Two identical conductors make the spark that lights the gas in a small robot's combustion chamber.

- Datum: the top of the boss that carries them, z up. They stand upright 18 mm apart.
- Each is bonded in a ceramic tube of 1.6 mm bore, which reaches from z 7 down to z -17.
- Above, a push-on socket with a 1.45 mm bore grips whatever stands out of the ceramic; it has 5 mm of depth.
- Below, the chamber's roof is at z -10. A plastic cap in the chamber's floor lies at z -25.5.
- The spark must jump 3 mm between the two, at about 10 kV, and nowhere else.
- They meet burning butane and oxygen, for milliseconds at a time.
- They are fitted from below, through the open chamber.
- Ten a year.

Hot gas and a spark ask for a metal that doesn't rust, and the ceramic's bore asks for a round wire. I take stainless steel 304 of 1.5 mm, which leaves 0.1 mm in the ceramic for adhesive and is 0.05 mm over the socket's bore, so the socket grips.

One bend does the rest. The wire rises to z 12, which leaves 5 mm above the ceramic for the socket. It runs down to z -20 and turns toward its twin, with 7.5 mm of reach from its own axis. Two of them close the 18 mm to 18 - 2 x 7.5 = 3 mm.

The bend has a centre-line radius of 2.25 mm and starts 0.75 mm below the ceramic, so it doesn't press on the ceramic's edge. The wire's underside is at z -20.75. That is 4.7 mm above the cap, further than the spark gap.

The part in CadQuery (millimetres):

```python
"""Electrode. Stands in the seat, with its tip bent toward its twin; from the top of the boss."""

import cadquery as cq

SPARK_PITCH = 18
WIRE_D, WIRE_BEND, SPARK_GAP, WIRE_DOWN, WIRE_UP = 1.5, 2.25, 3, 20, 12  # electrodes
WIRE_REACH = (SPARK_PITCH - SPARK_GAP) / 2

path = (
    cq.Workplane("XZ")
    .moveTo(0, WIRE_UP)
    .lineTo(0, -WIRE_DOWN + WIRE_BEND)
    .tangentArcPoint((WIRE_BEND, -WIRE_DOWN), relative=False)
    .lineTo(WIRE_REACH, -WIRE_DOWN)
)

result = cq.Workplane("XY", origin=(0, 0, WIRE_UP)).circle(WIRE_D / 2).sweep(path)
```
